Each corner of a drone's payload tray hangs from an upright side plate by one of these, 800 a year. The tray is 3 mm thick; its M3 clearance hole lies 4.8 mm out from the plate's face, and the plate, 3 mm thick, has M3 clearance holes 14 and 22.5 mm above the tray's top, straight over that hole. In a hard landing the tray pulls with up to 200 N along the plate's face and about 40 N downward.

All the holes lie on one upright line, 4.8 mm from the plate, so a plain square bar fits the corner without any shaping. It is sawn from 9.525 mm 6061 bar, 27 mm long, and drilled in a jig. Half its width puts the tray's screw exactly over its hole.

From below, a blind M3 hole is threaded 8 mm deep in a 10 mm core. It ends 2.3 mm short of the lower cross hole. Two 3.4 mm cross holes at 14 and 22.5 mm take through screws; with one alone, the sideways pull would swing the bracket round it.

At the lower cross hole, 200 N at 15.5 mm bends a section of 137 mm³ with about 23 MPa. The bar could be thinner for strength, but then its middle would no longer meet the tray's hole.

The model, in build123d:

```python
"""Tray bracket."""

from build123d import *

CLEAR = {2.5: 2.9, 3: 3.4, 4: 4.5, 5: 5.5}  # clearance holes
CORE = {2.5: 2.05, 3: 2.5, 4: 3.3}  # tap drills
THREAD_DEPTH, CORE_DEPTH = 8, 10  # blind M3 holes
BAR_W = 9.525
BRACKET_H = 27
BRACKET_SCREW_Z = (22.5, 14)
CENTRED_MIN, CENTRED_MAX = (Align.CENTER, Align.CENTER, Align.MIN), (Align.CENTER, Align.CENTER, Align.MAX)


def tapped_hole(size=3, depth=THREAD_DEPTH, core_depth=CORE_DEPTH):
    """A blind tapped hole, from z = 0 downward."""
    with BuildPart(mode=Mode.PRIVATE) as hole:
        Cylinder(size / 2, depth, align=CENTRED_MAX)
        Cylinder(CORE[size] / 2, core_depth, align=CENTRED_MAX)
    return hole.part


hole = tapped_hole()
with BuildPart() as bracket:
    Box(BAR_W, BAR_W, BRACKET_H, align=CENTRED_MIN)
    with Locations(Rot(180, 0, 0)):
        add(hole, mode=Mode.SUBTRACT)
    with Locations(*[Location((0, 0, z), (90, 0, 0)) for z in BRACKET_SCREW_Z]):
        Hole(CLEAR[3] / 2)

result = bracket.part
```
